- Two of these, one from each side, carry a wire feed roll on its shaft and keep the roll's arc voltage off the shaft.
- Datum: the roll's mid-plane and axis.
- Roll: 40 mm outside, 25 mm bore, 12 mm wide, with a 3.3 mm hole through it at 16 mm radius for a 3 mm drive pin 18 mm long. The pin is live.
- Shaft: 15 mm, with a 5 mm key 16 mm long whose top stands 9.5 mm from the axis.
- Earthed washers, up to 25 mm across, clamp the pair at 11.5 mm either side of the datum.
- The wire runs on the roll's rim, which must stay clear.
- Loads: 12 N m and 650 N radially. Warm, with metal dust.
- 600 a year.

Insulation and torque meet in one small piece. Phenolic laminate takes both; acetal would creep under the pin. At 12 N m the pin pushes with 750 N on two ends, each 3 mm across and 3 mm deep: 42 MPa. The key's straight flank bears with about 67 MPa over both hubs.

Each hub is turned from rod, with a 25 mm spigot that reaches almost to the middle of the roll and a flange 38.6 mm across, just under the wire's path. The pin's hole is blind and leaves 2.2 mm of flange, so the live pin never shows outside. From the roll, over the flange's edge and in to the earthed washer, dust must bridge 5.5 + 6.8 = 12 mm.

The keyway is milled, and cut deeper than standard so that the cutter's round corners clear the key.

The part in CadQuery (millimetres):

```python
"""Roll hub. Two of them hold the feed roll off its shaft. The drive pin ends inside them, which leaves 12 of creepage to the washers."""

import cadquery as cq

DRIVE_PIN_R = 16
ROLL_HUB_H = 11.5
DRIVE_PIN_L = 18

HUB_KEYWAY = (4, -2.5, 10.6, 2.5)  # deeper than DIN 6885 for the cutter's round corners

hub = (
    cq.Workplane("XZ")
    .polyline([(7.5, 0.2), (12.48, 0.2), (12.48, 6), (19.3, 6), (19.3, ROLL_HUB_H), (7.5, ROLL_HUB_H)])
    .close()
    .revolve(360, (0, 0, 0), (0, 1, 0))
    .faces("<Z or >Z")
    .edges()
    .chamfer(0.4)
)

x0, y0, x1, y1 = HUB_KEYWAY
keyway = (
    cq.Workplane("XY")
    .center((x0 + x1) / 2, (y0 + y1) / 2)
    .rect(x1 - x0, y1 - y0)
    .extrude(ROLL_HUB_H)
    .edges("|Z")
    .fillet(1.05)
)
pin_hole = cq.Workplane("XY").center(-DRIVE_PIN_R, 0).circle(3 / 2).extrude(DRIVE_PIN_L / 2 + 0.3)

result = hub.cut(keyway).cut(pin_hole)
```
